Lower half of a drone's removable battery pack; 200,000 a year. Datum: middle of the bay's front stop, at floor level.

The bay is 27.4 mm wide, narrowed by two wedges to 27.1 mm over its front 3.7 mm, and 33.4 mm from 38 mm back to its mouth at 54 mm. Its roof is 10.7 mm up; the closed pack is 10.4 mm high without anything under its floor. In the bay's wide part each side wall has a window, 41 to 52.5 mm back, with its rear edge undercut by 10 degrees. The floor is open in the middle, except near the mouth, where a notch 1.9 mm wide and 1.5 mm deep lies 4.5 mm right. Behind the mouth is free space.

Inside: a cell 25 x 40 x 8 mm at the rear, and a board 24.6 x 13.9 x 0.8 mm in front, underside 3.3 mm up. On the board, facing forward, are a USB-C socket (6 mm right) and contacts 8.6 mm wide (5.5 mm left). Its charger, 3.2 mm left and 8.2 mm back, needs air.

The lid meets this half 5.7 mm up. Its 1.4 mm screws rise 10.3 mm each side, 12.7 mm back, and centrally 59.3 mm back.

One hand must release the pack; it must never go in wrongly.

Release and one-way fit shape this part; the rest is a light box of 0.7 mm walls, 27 mm wide and 57.7 mm long.

A latch arm runs back along each side, from a root 40.7 mm behind the stop. It tapers from 2.1 to 1.35 mm, which spreads the bending. Its 0.9 mm barb hooks behind the window's rear edge and is undercut by 10 degrees, so a pull on the pack draws it further in. The arms end behind the mouth in ridged pads; finger and thumb pinch these and pull the pack out by them.

A rib 1.1 mm wide and 1.2 mm high runs under the floor, 4.5 mm off centre. It matches the notch only when the pack is the right way round. Upside down, the rib makes the pack 11.6 mm high, 0.9 mm too high for the bay.

Inside, a 0.8 mm bulkhead parts the cell from the board. Two wells carry the board and take the screw heads; a lug behind takes the third. Slots let air to the charger.

PP bends repeatedly without breaking, and everything draws up or down, so one injection moulding makes it.

The part in CadQuery (millimetres):

```python
"""Battery tray. x points right, y forward and z up; the brief's datum lies at (0, 15.2, 13.3)."""

import math
import cadquery as cq

PACK_WALL = 0.7  # PP battery case
DRAFT = 1.0
CLEAR_D = 1.6
BOSS_D = 3
WELL_D = 3.2
BOARD_T = 0.8
PACK_W = 27
PACK_Y = (-42.5, 15.2)
PACK_Z = (13.4, 23.8)
PACK_SPLIT_Z = 19
POUCH_L = 40
POUCH_Y = PACK_Y[0] + PACK_WALL + 0.15
PAD_ROOM = 1
BULKHEAD_Y, BULKHEAD_T, BULKHEAD_Z = POUCH_Y + POUCH_L + PAD_ROOM + 0.1, 0.8, 20.8
PROTECT_Y = (0.4, 14.3)
PROTECT_Z = 16.6
PROTECT_TOP = PROTECT_Z + BOARD_T
PROTECT_SCREWS = [(-10.3, 2.5), (10.3, 2.5)]
PACK_LUG_AT, PACK_LUG_T, PACK_PILOT_L = (0, PACK_Y[0] - 1.6), 1.4, 0.5  # the third screw lies behind the cell
CONTACT_X = -5.5
CONTACT_W = 8.6
CONTACT_H = 4.6
USB_X = 6
USB_W = 8.94
USB_H = 3.26
CHARGER_AT, PACK_VENT_W, PACK_VENT_L, PACK_VENT_YS = (-3.2, 7), 1, 8, (4.8, 7, 9.2)  # air passes over the charger, and its lamp shows
ARM_X, ARM_ROOT_Y, ARM_TOP_Z, ARM_T = 16.6, -25.5, 21, (2.1, 1.35)  # the pack's two latch arms; thickness at the root and at the pack's end
ARM_BARB_Y = -37.1
ARM_BARB = 0.9
ARM_RAMP_L = 3
ARM_HOOK = 10
GRIP_Y, GRIP_X, GRIP_RIDGE, GRIP_RIDGES = (-41.2, -46.4), (17.6, 18.4), 0.3, 3  # the pads that finger and thumb pinch
KEY_X = 4.5
KEY_W = 1.1
KEY_H = 1.2
SLOPE = math.tan(math.radians(DRAFT))


def post(at, root_z, tip_z, d, draft=DRAFT):
    """A drafted boss, pin or core pin, d across at its tip."""
    h = abs(tip_z - root_z)
    base, up = cq.Vector(*at, root_z), cq.Vector(0, 0, math.copysign(1, tip_z - root_z))
    if draft:
        return cq.Solid.makeCone(d / 2 + h * math.tan(math.radians(draft)), d / 2, h, base, up)
    return cq.Solid.makeCylinder(d / 2, h, base, up)


def rib(x0, x1, y0, y1, root_z, tip_z, draft=DRAFT):
    """A drafted rib or blade of steel, with these sizes at its tip."""
    grow = abs(tip_z - root_z) * math.tan(math.radians(draft))
    return (
        cq.Workplane("XY", origin=((x0 + x1) / 2, (y0 + y1) / 2, root_z))
        .rect(x1 - x0 + 2 * grow, y1 - y0 + 2 * grow)
        .workplane(offset=tip_z - root_z)
        .rect(x1 - x0, y1 - y0)
        .loft(ruled=True)
    )


HOOK_SLOPE = math.tan(math.radians(ARM_HOOK))


def pack_half(wall):
    """The battery case from its split to its floor; with a wall, the room in it."""
    outline = (
        cq.Sketch()
        .rect(PACK_W - 2 * wall, PACK_Y[1] - PACK_Y[0] - 2 * wall)
        .vertices()
        .fillet(1.2 - wall)
    )
    return (
        cq.Workplane("XY", origin=(0, sum(PACK_Y) / 2, PACK_SPLIT_Z))
        .placeSketch(outline)
        .extrude(PACK_Z[0] + wall - PACK_SPLIT_Z, taper=DRAFT)
        .faces("<Z")
        .edges()
        .fillet(0.85 - wall)
    )


def pack_ports():
    """The openings for the contacts and for the USB-C socket."""
    socket = cq.Sketch().rect(USB_W + 0.2, USB_H + 0.2).vertices().fillet(USB_H / 2)
    usb = (
        cq.Workplane("XZ", origin=(USB_X, PACK_Y[1], PROTECT_TOP + USB_H / 2))
        .placeSketch(socket)
        .extrude(PACK_WALL + 0.1)
    )
    contacts = (
        cq.Workplane("XZ", origin=(CONTACT_X, PACK_Y[1], PROTECT_TOP + CONTACT_H / 2))
        .rect(CONTACT_W + 0.2, CONTACT_H + 0.2)
        .extrude(PACK_WALL + 0.1)
    )
    return usb.union(contacts)


def pack_vents(low_z):
    """Slots under the charger."""
    return (
        cq.Workplane("XY", origin=(0, 0, low_z))
        .pushPoints([(CHARGER_AT[0], y) for y in PACK_VENT_YS])
        .slot2D(PACK_VENT_L, PACK_VENT_W)
        .extrude(PACK_WALL)
    )


def latch_part(wire, z):
    """A drafted part of the latch, from its outline at the split to z."""
    rise = z - PACK_SPLIT_Z
    end = wire.offset2D(-0.6 * SLOPE * abs(rise), "intersection")[0]
    return cq.Solid.makeLoft([wire, end.moved(cq.Location(cq.Vector(0, 0, rise)))], True)


def latch_arm():
    """The right latch: a tapered arm beside the case, with a hooked barb and a ridged pad. A pull on the pack draws the barb further in, and the case's corner stops the arm."""
    (y0, y1), (x0, x1), steps = GRIP_Y, GRIP_X, 2 * GRIP_RIDGES - 1
    tip = ARM_X + ARM_BARB
    barb = [(ARM_X, ARM_BARB_Y + ARM_RAMP_L), (tip, ARM_BARB_Y + 0.4), (tip, ARM_BARB_Y - ARM_BARB * HOOK_SLOPE), (ARM_X, ARM_BARB_Y)]
    ridges = [(x0 + (x1 - x0) * k / steps + GRIP_RIDGE * (k % 2), y0 + (y1 - y0) * k / steps) for k in range(steps + 1)]
    inside = [(x1 - ARM_T[1], y1), (x0 - ARM_T[1], y0 - 1.3), (ARM_X - ARM_T[1], y0), (ARM_X - ARM_T[0], ARM_ROOT_Y)]
    points = [(ARM_X - ARM_T[0], ARM_ROOT_Y + 2.5), (ARM_X, ARM_ROOT_Y + 1.5), *barb, (ARM_X, y0 + 1.2), *ridges, *inside]
    split = cq.Workplane("XY", origin=(0, 0, PACK_SPLIT_Z))
    arm = split.polyline(points[::-1]).close().val()

    side, slit = PACK_W / 2 - 0.3, ARM_X - ARM_T[0] - PACK_W / 2
    slit_x = PACK_W / 2 + slit / 2 - 0.03
    root = (
        cq.Workplane("XY", origin=(0, 0, PACK_SPLIT_Z))
        .moveTo(side, ARM_ROOT_Y)
        .lineTo(slit_x - slit / 2, ARM_ROOT_Y)
        .threePointArc((slit_x, ARM_ROOT_Y + slit / 2), (slit_x + slit / 2, ARM_ROOT_Y))
        .lineTo(ARM_X - 0.2, ARM_ROOT_Y)
        .lineTo(ARM_X - 0.2, ARM_ROOT_Y + 1.5)
        .lineTo(side, ARM_ROOT_Y + 4)
        .close()
        .val()
    )
    return (
        cq.Workplane(obj=latch_part(arm, ARM_TOP_Z))
        .union(latch_part(arm, PACK_Z[0] + 0.3))
        .union(latch_part(root, PACK_Z[0] + 0.3))
    )


seat, arm = PROTECT_Z - PACK_WALL, latch_arm()

inside = rib(-PACK_W, PACK_W, BULKHEAD_Y, BULKHEAD_Y + BULKHEAD_T, PACK_Z[0], BULKHEAD_Z, 0.6)
for x, y in PROTECT_SCREWS:
    x0, x1 = sorted((x - math.copysign(1.6, x), math.copysign(PACK_W, x)))
    inside = inside.union(post((x, y), PACK_Z[0], PROTECT_Z, WELL_D + 2 * PACK_WALL))
    inside = inside.union(rib(x0, x1, BULKHEAD_Y + 0.1, y + 1, PACK_Z[0], PROTECT_Z))
for x in (-11.4, 0, 11.4):
    inside = inside.union(rib(x - 0.4, x + 0.4, PROTECT_Y[1] - 0.7, PACK_Y[1], PACK_Z[0], PROTECT_Z))

lug = (
    cq.Workplane("XY", origin=(*PACK_LUG_AT, PACK_SPLIT_Z))
    .circle(WELL_D / 2 + PACK_WALL)
    .extrude(-PACK_LUG_T)
)
tray = (
    pack_half(0)
    .union(arm)
    .union(arm.mirror("YZ"))
    .union(rib(KEY_X - KEY_W / 2, KEY_X + KEY_W / 2, PACK_Y[0] + 1.2, PACK_Y[1] - 1.2, PACK_Z[0], PACK_Z[0] - KEY_H))
    .union(lug)
    .cut(pack_half(PACK_WALL).cut(inside))
)

# The bulkhead between cell and board stands up into the lid, with 0.5 of play at each end; the recess in the rear lug locates the lid's rear end, and the two front screws keep it from turning
half = PACK_W / 2 - PACK_WALL - 0.1
tray = tray.union(rib(-half + 0.4, half - 0.4, BULKHEAD_Y, BULKHEAD_Y + BULKHEAD_T, PACK_SPLIT_Z, BULKHEAD_Z, 0.6))

# The room for each screw's head, and the hole for its shank
for at in PROTECT_SCREWS:
    tray = tray.cut(post(at, PACK_Z[0], seat, WELL_D)).cut(post(at, PACK_Z[0], seat + 1.2, CLEAR_D, 0))

tray = (
    tray.cut(post(PACK_LUG_AT, PACK_SPLIT_Z, PACK_SPLIT_Z - PACK_PILOT_L, BOSS_D + 0.1, 0))
    .cut(post(PACK_LUG_AT, PACK_SPLIT_Z, PACK_Z[0], CLEAR_D, 0))
    .cut(pack_ports())
    .cut(pack_vents(PACK_Z[0]))
)

result = tray
```
